A robot's wrist tilts ±140° between two cheeks. This part drives it and carries it on the right-hand side. Datum is the outer face of the right cheek's ball bearing.

Inwards from there: bearing 40 × 52 × 7, then a lip seal for Ø40 from 8.5 to 12.5 mm. The wrist housing's face is at 16.5 mm. It has a Ø40.04 pilot down to 21 mm, with six M5 threads on Ø26 and a hole for a 5 mm clocking pin, 14.5 mm from the axis and midway between two threads. The pin stands out 5 mm. A 37.5 × 1.5 O-ring seals the pilot's corner.

Outwards: a 17-tooth pinion, module 1.25, at 48.125 mm centre distance, with teeth from 6 to 16 mm. Screw heads stand 5.3 mm out beneath, and the next wheel passes at 16 mm.

Peak torque is 45 N m, reversing; grease outside the seal, splashes inside. 1,500 a year, please.

Wheel and trunnion are one piece. That leaves no joint between them to slip, and bearing seat, seal land and teeth share one axis.

The 60 teeth are 9 mm wide and lie from 6 to 15 mm out, clear of the screw heads and of the next wheel. A collar of Ø43.5 spaces them from the bearing and touches only its inner ring. The Ø40 trunnion then runs 21 mm through bearing and seal into the housing's pilot. Its end has a 1.6 mm lead-in at 30°, which spares the seal's lip and forms the O-ring's groove with the pilot's corner.

Six M5 screws are sunk 19 mm from the gear side. At 7 kN each they hold 6 × 7,000 × 0.12 × 0.013 = 66 N m by friction. A Ø5 hole takes the clocking pin.

At peak each tooth carries 45 / 0.0375 = 1,200 N, hence 16MnCr5: hobbed, case hardened and ground. The case is 0.4 mm deep, so a hard land remains under the lip.

CAD program (CadQuery, mm):

```python
"""J5 final gear. z = 0 is the outer face of its teeth, 15 mm outwards of the bearing's outer face, and z runs inwards."""

import math
import cadquery as cq

LEAD_ANGLE = 30
LEAD_SLOPE = math.tan(math.radians(LEAD_ANGLE))
JOURNAL_FIT = 0.01  # journals are k5
J5_THIN = 0.01
CLOCK_PIN = (5, 10)
CLEAR = {3: 3.4, 4: 4.5, 5: 5.5, 6: 6.6, 8: 9, 10: 11, 12: 13.5, 16: 18}

GEAR_FLOOR_Y = -56
MODULE, COUNT, TEETH_END = 1.25, 60, 9
TIP_D = MODULE * (COUNT + 2)
J5_FINAL_Y = -71
TRUNNION_Y = 35
J5_BEARING = (40, 52, 7)
TRUNNION_LEAD = 1.6
J5_FINAL_PCD = 26
J5_FINAL_L, J5_SHOULDER = -TRUNNION_Y - J5_FINAL_Y, GEAR_FLOOR_Y - J5_FINAL_Y
SHOULDER_D = 43.5
EDGE = 0.3


def turn():
    """The turned piece, with a chamfer or a lead-in on each proud edge."""
    tip_r, shoulder_r, journal_r = TIP_D / 2, SHOULDER_D / 2, (J5_BEARING[0] + JOURNAL_FIT) / 2
    points = [
        (0, 0),
        (tip_r - EDGE, 0),
        (tip_r, EDGE),
        (tip_r, TEETH_END - EDGE),
        (tip_r - EDGE, TEETH_END),
        (shoulder_r, TEETH_END),
        (shoulder_r, J5_SHOULDER - EDGE),
        (shoulder_r - EDGE, J5_SHOULDER),
        (journal_r, J5_SHOULDER),
        (journal_r, J5_FINAL_L - TRUNNION_LEAD / LEAD_SLOPE),
        (journal_r - TRUNNION_LEAD, J5_FINAL_L),
        (0, J5_FINAL_L),
    ]
    return cq.Workplane("XZ").polyline(points).close().revolve(360, (0, 0, 0), (0, 1, 0))


def tooth_gaps():
    """The gaps between involute teeth of 20 degrees, the first tooth on +x."""
    pressure = math.radians(20)
    pitch_r = MODULE * COUNT / 2
    base_r, root_r, tip_r = pitch_r * math.cos(pressure), pitch_r - 1.25 * MODULE, TIP_D / 2 + 0.1
    thickness = MODULE * math.pi / 2 - J5_THIN

    def flank(r, side):
        roll = math.acos(min(base_r / r, 1))
        half_tooth = thickness / (2 * pitch_r) + math.tan(pressure) - pressure - math.tan(roll) + roll
        a = math.pi / COUNT + side * (math.pi / COUNT - half_tooth)
        return r * math.cos(a), r * math.sin(a)

    middle_r = (root_r + tip_r) / 2
    gap = (
        cq.Workplane("XY")
        .moveTo(*flank(root_r, -1))
        .threePointArc(flank(middle_r, -1), flank(tip_r, -1))
        .lineTo(*flank(tip_r, 1))
        .threePointArc(flank(middle_r, 1), flank(root_r, 1))
        .close()
        .extrude(TEETH_END)
        .val()
    )
    return cq.Workplane("XY").polarArray(0, 0, 360, COUNT).eachpoint(lambda loc: gap.moved(loc))


piece = turn().cut(tooth_gaps())

# housing bolts
piece = (
    piece.faces("<Z")
    .workplane(origin=(0, 0, 0))
    .polarArray(J5_FINAL_PCD / 2, 30, 360, 6)
    .cboreHole(CLEAR[5], 9.5, 19)
)

# housing pin
piece = (
    piece.faces(">Z")
    .workplane(origin=(0, 0, J5_FINAL_L))
    .pushPoints([(-14.5, 0)])
    .hole(CLOCK_PIN[0], CLOCK_PIN[1] / 2 + 0.5)
)

result = piece
```
